Design the trunk of a penguin-like desk figure. Datum: desk level at the centre; x left, y rear, z up, in mm.

- Head: a 30 ball at z = 197 rests in a cup, 35 across, its back 14.2 below the ball's centre. Under it is a 70 N wave spring, 3.9 high. A ring, 55 × 7.8, seats at z = 197 with three 2.9 screws on a 45 circle. The head's underside, at z = 209, tilts 7°.
- Arms: balls at (±67, −18, 168). Their 12 mm studs run inward, 22° downward, for 58, with an M4 cross thread at 51. Hanging arms reach 121 below the balls.
- Ballast: 86 × 36 × 19, rear face at y = 76, centre at z = 64, two 4.2 screws 50 apart.
- Soles: 106 × 7 × 1.5, at x = ±54.5.
- Supply lead: plugs into the head's rear. A cable tie holds it to the trunk's rear, 29 above the desk, so that a tug doesn't pull on the head.
- Belly hatch, the cover of the front opening: 2.2 thick, sunk 1, with a pry notch, 8 wide, in its lower edge. Its four snap hooks, 8 wide, catch at (±49.5, −63, 82) and (±28, −56, 141).

Ballast and stud screws go in from the front. Loads: 100 N down on the head, 50 N on each shoulder ball. Indoors; 50 a year.

One piece must line up three ball joints and still let a hand inside. At 50 a year I print it in PA12 powder with 2.5 mm walls, so sockets, tubes and bosses grow with the shell.

The egg is 194 mm across and ends at z = 205, with a top that falls away under the tilting head. Hollows in the flanks take the hanging arms, since the egg is wider than the shoulder balls. Two runners, 126 × 25 mm, carry the soles.

Each stud lies in a 19 mm tube with a 12.2 mm bore, and a bridge joins the two tubes at mid-body. A pear-shaped belly opening, 115 mm high, reaches the cross screws and the ballast, and has a ledge for a cover.

Inside the neck spring stands a stop, 0.8 mm below the cup. A 100 N press ends there, at no more than 100 / 236 mm² = 0.4 MPa, which spares the spring.

The part in CadQuery (millimetres):

```python
"""Body."""

import math
import cadquery as cq

SIDES = (1, -1)  # the figure's left, its right
GAP = 0.2  # a side, round what lies in a printed seat
LEAD_IN = 0.5
NECK_FLOAT = 0.8
TAPPING = {2.2: (1.7, 2.5, 4.2, 1.8), 2.9: (2.3, 3.3, 5.5, 2.4), 4.2: (3.3, 5, 8, 3.5)}  # pilot, clearance, head, head height
MACHINE = {3: (2.5, 3.4, 5.6, 2.4), 4: (3.3, 4.5, 8, 3.1)}  # tap drill, clearance, head, head height
EGG = [(36, 10), (51, 12.5), (66, 18), (82, 29), (94, 48), (97, 70), (93, 102), (82, 137), (67, 170), (54, 190), (42, 200.5), (30, 205)]  # radius, height
BODY_TOP = EGG[-1][1]
WALL = 2.5
HOLLOW_TURN, HOLLOW_BLEND = 9, 5  # the flank hollows face a little forward
HOLLOW = [(41, 0, 106, 106), (43, 8.5, 118, 94), (53, 18.5, 127, 83), (73, 28, 128, 77), (97, 35, 125, 74), (122, 38, 118, 67),
          (147, 40, 109, 58), (170, 39, 101, 50), (187, 32, 92, 47), (196, 19, 84, 55), (198, 0, 70, 70)]  # height, half width, outer radius, floor radius
TAIL = [(57, 0, 92, 92), (59, 9, 86, 99), (66, 16, 82, 104), (77, 18, 81, 103), (90, 14, 82, 98.5), (101, 7, 85, 93), (106, 0, 88, 88)]  # height, half width, inner radius, outer radius
RUNNER_X, RUNNER_W, RUNNER_L, RUNNER_H = 54.5, 25, 126, 48
RUNNER_END_R, RUNNER_SOLE_R, RUNNER_BLEND = 11, 8, 5
SOLE_W, SOLE_L, SOLE_T, SOLE_PROUD = 7, 106, 1.5, 0.5
TIE_AT, TIE_LEAN, TIE_BAR, TIE_W, TIE_T = EGG[3], 45, 4, 4, 1.8  # a cable tie holds the supply lead under the tail, so that a tug acts 29 above the desk and not on the head
BELLY = [(0, 52), (28, 55), (46, 64), (54, 79), (50, 96), (39, 116), (34, 131), (31, 150), (23, 162), (0, 167)]  # half width, height
HATCH_SUNK = 1
HATCH_T, HATCH_LEDGE = 2.2, 3  # the belly opens, to reach the studs' screws and the counterweight
HATCH_HOOKS = [(49.5, -63, 82), (28, -56, 141)]  # the catching corner of each lug
HATCH_HOOK_W = 8
PRY_W = 8
WEIGHT_Y, WEIGHT_Z, WEIGHT_PITCH, WEIGHT_PILOT = 76, 64, 50, 14.5
SHOULDER = (67, -18, 168)  # centre of the left ball
STUD_RISE = 22
STUD_D = 12
STUD_L = 58
STUD_CROSS = 51
STUD_TUBE, STUD_BORE, STUD_BORE_L, STUD_PAD, BRIDGE_L, BRIDGE_H = 19, 12.2, 58.5, 10.5, 27, 22
NECK_Z = 197
NECK_BALL = 30
NECK_RING = dict(ball=NECK_BALL, d=55, t=7.8, wrap=6, pitch=45, screw=2.9, bore=6.35, seat=4.8)
NECK_CUP = dict(ball=NECK_BALL, d=35, rim=6, back=14.2, hole=18, edge=0.3)
NECK_SPRING = dict(bore=35, turns=3, wide=3.2, t=0.36, high=3.9)


def stud_place(side):
    """At the ball's centre, z outward along the stud, y to the rear."""
    return cq.Location((side * SHOULDER[0], *SHOULDER[1:]), (0, 1, 0), side * (90 - STUD_RISE))


def radial(turn):
    """x up, z outward at that angle round the body."""
    outward = (math.cos(math.radians(turn)), math.sin(math.radians(turn)), 0)
    return cq.Location(cq.Plane(origin=(0, 0, 0), xDir=(0, 0, 1), normal=outward))


def circle_of_three(pitch, start=60):
    angles = [math.radians(start + 120 * k) for k in range(3)]
    return [cq.Vector(pitch / 2 * math.cos(a), pitch / 2 * math.sin(a), 0) for a in angles]


def rods(places, radius, length):
    """A cylinder down from each place."""
    rod = cq.Solid.makeCylinder(radius, length, cq.Vector(0, 0, 0), cq.Vector(0, 0, -1))
    return cq.Workplane(obj=cq.Compound.makeCompound([rod.moved(place) for place in places]))


def pod(rows, fullness, grow=0):
    """A smooth closed body along x through rows of (x, half width, one face, the other face). Fullness 2 gives elliptical sections."""
    last, steps, points = len(rows) - 1, 24, 20
    rails = [cq.Edge.makeSpline([cq.Vector(row[0], row[1], row[k]) for row in rows], parameters=list(range(last + 1))) for k in (2, 3)]
    sections = []
    for step in range(steps + 1):
        t = min(max(step / steps, 0.012), 0.988)
        near, far = (rail.positionAt(t * last, mode="parameter") for rail in rails)
        swell = grow * math.sqrt(math.sin(math.pi * t))
        x, wide, deep = near.x - grow * math.cos(math.pi * t) ** 5, near.y + swell, (far.z - near.z) / 2 + math.copysign(1, far.z - near.z) * swell
        ring = []
        for k in range(points):
            u, v = math.sin(math.tau * k / points), -math.cos(math.tau * k / points)
            reach = (abs(u) ** fullness + abs(v) ** fullness) ** (-1 / fullness)
            ring.append(cq.Vector(x, wide * reach * u, (near.z + far.z) / 2 + deep * reach * v))
        sections.append(cq.Wire.assembleEdges([cq.Edge.makeSpline(ring, periodic=True, parameters=list(range(points + 1)))]))
    return cq.Solid.makeLoft(sections)


def inside(rows, wall):
    """The rows of the pod that hollows another."""
    start, end = rows[0][0], rows[-1][0]
    return [(x + wall * (start + end - 2 * x) / (end - start), *((wide - wall, near + wall, far - wall) if wide else (0, near, far))) for x, wide, near, far in rows]


def egg(inset=0):
    """The body's form, inset by so much all round."""
    points = [cq.Vector(r, z, 0) for r, z in EGG]
    chords = [0.0]
    for p, q in zip(points, points[1:]):
        chords.append(chords[-1] + (q - p).Length)
    line = cq.Edge.makeSpline(points, parameters=chords)
    tangents = [line.tangentAt(c, mode="parameter") for c in chords]
    profile = [(p.x - t.y * inset, p.y + t.x * inset) for p, t in zip(points, tangents)]
    return (
        cq.Workplane("YZ")
        .spline(profile)
        .lineTo(0, profile[-1][1])
        .lineTo(0, profile[0][1])
        .close()
        .revolve(360, (0, 0, 0), (0, 1, 0))
    )


def hollows(grow=0):
    scoop = pod(HOLLOW, 2.8, grow)
    pair = [scoop.moved(radial(-HOLLOW_TURN)), scoop.moved(radial(180 + HOLLOW_TURN))]
    return cq.Workplane(obj=cq.Compound.makeCompound(pair))


def runners(inset=0):
    return (
        cq.Workplane("XY", origin=(0, 0, SOLE_PROUD + inset))
        .rarray(2 * RUNNER_X, 1, 2, 1)
        .rect(RUNNER_W - 2 * inset, RUNNER_L - 2 * inset)
        .extrude(RUNNER_H - inset)
        .edges("|Z")
        .fillet(RUNNER_END_R - inset)
        .faces("<Z")
        .edges()
        .fillet(RUNNER_SOLE_R - inset)
    )


def belly(grow=0):
    """The hatch's outline, drawn out through the front of the body."""
    line = cq.Edge.makeSpline([cq.Vector(x, z, 0) for x, z in BELLY + [(-x, z) for x, z in BELLY[-2:0:-1]]], periodic=True)
    outline = []
    for k in range(36):
        p, t = line.positionAt(k / 36), line.tangentAt(k / 36)
        outline.append((p.x + t.y * grow, p.y - t.x * grow))
    return cq.Workplane("XZ", origin=(0, -30, 0)).spline(outline, periodic=True).close().extrude(80)


ledge = belly(HATCH_LEDGE + 1).cut(egg(HATCH_SUNK + HATCH_T + WALL))
hatch_seat = belly().cut(egg(HATCH_SUNK + HATCH_T + 0.05))
spring_floor = NECK_Z - NECK_CUP["back"] - NECK_SPRING["high"]
neck_screws = [cq.Location(p + cq.Vector(0, 0, NECK_Z)) for p in circle_of_three(NECK_RING["pitch"], 90)]
weight_screws = [cq.Location((side * WEIGHT_PITCH / 2, WEIGHT_Y, WEIGHT_Z), (1, 0, 0), 90) for side in SIDES]
cross_screws = [stud_place(side) * cq.Location((0, -STUD_PAD, -STUD_CROSS), (1, 0, 0), 90) for side in SIDES]
studs = [stud_place(side) for side in SIDES]
tie = cq.Plane(cq.Location((0, *TIE_AT), (1, 0, 0), -TIE_LEAN))  # z along the lead

# a bridge joins the two tubes
bridge_z = (stud_place(1) * cq.Location((0, 0, -STUD_L))).toTuple()[0][2] - 1
bridge = (
    cq.Workplane("XZ", origin=(0, SHOULDER[1], bridge_z))
    .placeSketch(cq.Sketch().rect(BRIDGE_L, BRIDGE_H).vertices().fillet(3).reset().circle(5, mode="s"))
    .extrude(STUD_TUBE / 2 + 0.5, both=True)
)

room = (
    egg(WALL)
    .cut(hollows(WALL))
    .union(runners(WALL))
    .union(cq.Workplane(obj=pod(inside(TAIL, WALL), 2.4).moved(radial(90))))
    .cut(ledge)
    # neck socket
    .cut(cq.Workplane("XY", origin=(0, 0, NECK_Z - WALL)).circle(NECK_RING["d"] / 2 + WALL).extrude(20))
    .cut(cq.Workplane("XY", origin=(0, 0, spring_floor - WALL)).circle(NECK_CUP["d"] / 2 + WALL + GAP).extrude(20))
    .cut(rods(neck_screws, 4, 12))
    # tubes for the shoulder studs
    .cut(rods([stud * cq.Location((0, 0, -5)) for stud in studs], STUD_TUBE / 2, STUD_L - 2))
    .cut(bridge)
    .cut(rods(cross_screws, 5.5, 6))
    .cut(rods(weight_screws, 6, 25))
    .cut(cq.Workplane(tie).circle(TIE_BAR + TIE_T + WALL).extrude(TIE_W / 2 + WALL, both=True))
)

# for the hatch's hooks
lugs = (
    cq.Workplane("XY")
    .pushPoints([(side * (x + 3), y - 15, z) for x, y, z in HATCH_HOOKS for side in SIDES])
    .box(6, 30, HATCH_HOOK_W + 4)
    .intersect(egg(HATCH_SUNK + HATCH_T + 1))
)


def at_runner_joint(edge):
    """Where a runner's upright walls meet the egg."""
    c = edge.Center()
    return edge.geomType() != "LINE" and 20 < abs(c.x) < 70 and 10 < c.z < 40


body = (
    egg()
    .cut(hollows())
    .edges()
    .filter(lambda edge: abs(edge.Center().x) > 20)
    .fillet(HOLLOW_BLEND)
)
body = body.union(runners()).edges().filter(at_runner_joint).fillet(RUNNER_BLEND)
body = (
    body.union(cq.Workplane(obj=pod(TAIL, 2.4).moved(radial(90))))
    .cut(room)
    .cut(hatch_seat)
    .cut(belly(-HATCH_LEDGE).cut(egg(12)))
    .union(lugs)
)

# the ledge stops short behind the hatch's notch
body = body.cut(
    cq.Workplane("XY", origin=(0, -BELLY[0][1], BELLY[0][1] + GAP))
    .box(PRY_W, 2 * BELLY[0][1], 2 * HATCH_LEDGE, centered=(True, True, False))
)

# the cable tie's way round its bar
body = body.cut(cq.Workplane(tie).circle(TIE_BAR + TIE_T).circle(TIE_BAR).extrude(TIE_W / 2, both=True))

body = body.cut(
    cq.Workplane("XY", origin=(0, 0, SOLE_T))
    .rarray(2 * RUNNER_X, 1, 2, 1)
    .slot2D(SOLE_L + 2 * GAP, SOLE_W + 2 * GAP, 90)
    .extrude(-SOLE_T)
)

body = (
    body.copyWorkplane(cq.Workplane("XY", origin=(0, 0, BODY_TOP)))
    .cskHole(NECK_RING["d"] + 2 * GAP, NECK_RING["d"] + 2 * (GAP + LEAD_IN), 90, BODY_TOP - NECK_Z)
    .copyWorkplane(cq.Workplane("XY", origin=(0, 0, NECK_Z)))
    .cskHole(NECK_CUP["d"] + 2 * GAP, NECK_CUP["d"] + 2 * (GAP + LEAD_IN), 90, NECK_Z - spring_floor)
)

# the cup's stop, inside the spring
stop = cq.Workplane("XY", origin=(0, 0, spring_floor))
body = body.union(stop.circle(NECK_CUP["hole"] / 2 + 3.5).extrude(NECK_SPRING["high"] - NECK_FLOAT))
body = body.cut(
    cq.Workplane("XY", origin=(0, 0, spring_floor)).circle(NECK_CUP["hole"] / 2).extrude(6, both=True)
)

lead_in = cq.Solid.makeCone(STUD_D / 2 + 2.5, STUD_D / 2, 6, cq.Vector(0, 0, -13), cq.Vector(0, 0, -1))
body = (
    body.cut(rods(neck_screws, TAPPING[2.9][0] / 2, 10))
    .cut(rods(studs, STUD_BORE / 2, STUD_BORE_L))
    .cut(cq.Workplane(obj=cq.Compound.makeCompound([lead_in.moved(stud) for stud in studs])))
    .cut(rods(cross_screws, MACHINE[4][1] / 2, 2 * STUD_PAD + 1))
    .cut(rods(weight_screws, TAPPING[4.2][0] / 2, WEIGHT_PILOT))
)

result = body
```
